- Needed: one a year, for the arm of a haptic device.
- It sits on the arm's tail and ends the arm's upward swing at 100° above horizontal, so that the arm cannot topple backward.
- Arm: 20 x 20 T-slot profile. Its end face is 18 mm behind the pivot. The core has an M5 thread; the side slots are 6.2 mm wide and 6.1 deep.
- At 100° the heel meets an upright rubber pad, 20 mm wide. The pad's face is 1 mm behind the pivot's vertical line and spans 27 to 38 mm below the pivot.
- Force there: 1,500 N, now and then.
- The tail swings through a channel 21.5 mm wide. A fixed steel face lies 38 mm below the pivot.
- Used indoors.

A small part must carry 1,500 N in bending beside a screw head, so it is milled from 20 mm square C45 bar, then tumbled and blackened.

**Finger.** It reaches 17.5 mm past the arm's end. Its far corner then swings at 36.9 mm radius and clears the fixed face by 1.1 mm. About 9 mm of its height lands on the pad, so the rubber sees 1,500 / (20 x 9) = 8 MPa.

**Sloped face.** The arm leans 10° past vertical at the stop. The striking face has the same 10° slope, so it meets the pad flat.

**Root.** The finger is 4.9 mm thick there, which leaves 0.3 mm beside a 9.5 mm M5 button head. The force acts 8 mm out: 12 N m over 81 mm³ is about 150 MPa, which C45 carries.

**Seat.** A 5 mm flange covers the arm's end. Two tongues, 6 x 6 mm, enter the side slots and take the sideways push, so that the screw only has to pull.

The model, in build123d:

```python
"""Stop heel. Its flange lies on the arm's tail at z = 0, and y points to the arm's upper face."""

import math
from build123d import *

CLEAR = {3: 3.4, 3.5: 4, 4: 4.5, 5: 5.5, 6: 6.6, 8: 9}  # clearance holes by thread
REAR_STOP = 100  # the upper arm's greatest rise, which keeps it from falling over backward
ARM_PROFILE = (20, 6.2, 1.8, 11, 6.1, 4.2, 1.5, 0)  # 20 x 20, slot 6
PROFILE = ARM_PROFILE[0]
LEAD_IN = 0.5
COLLAR_L = 36
HEEL_T = 5
HEEL_L = 17.5
HEEL_TONGUE, HEEL_TONGUE_X = (4.6, 6, 6), 7.4  # deep, wide, long; one in each side slot of the profile
HORN_T = 8
BUFFER_T = 3
HANG = (Align.CENTER, Align.CENTER, Align.MAX)


def heel_face(z):
    """The y of the heel's striking face, z behind the arm's tail. It stands upright on the pad at the rear stop."""
    lean = math.radians(REAR_STOP - 90)
    return ((COLLAR_L / 2 + z) * math.sin(lean) + HORN_T + BUFFER_T - PROFILE / 2) / math.cos(lean)


half = PROFILE / 2
with BuildPart() as heel:
    with BuildSketch(Plane.YZ):
        Polygon((-half, 0), (half, 0), (half, HEEL_L), (heel_face(HEEL_L), HEEL_L), (heel_face(HEEL_T), HEEL_T), (-half, HEEL_T), align=None)
    extrude(amount=half, both=True)
    Hole(CLEAR[5] / 2)
    with GridLocations(2 * HEEL_TONGUE_X, 0, 2, 1):
        Box(*HEEL_TONGUE, align=HANG)
    chamfer(heel.edges().group_by(Axis.Z)[0], LEAD_IN)

result = heel.part
```
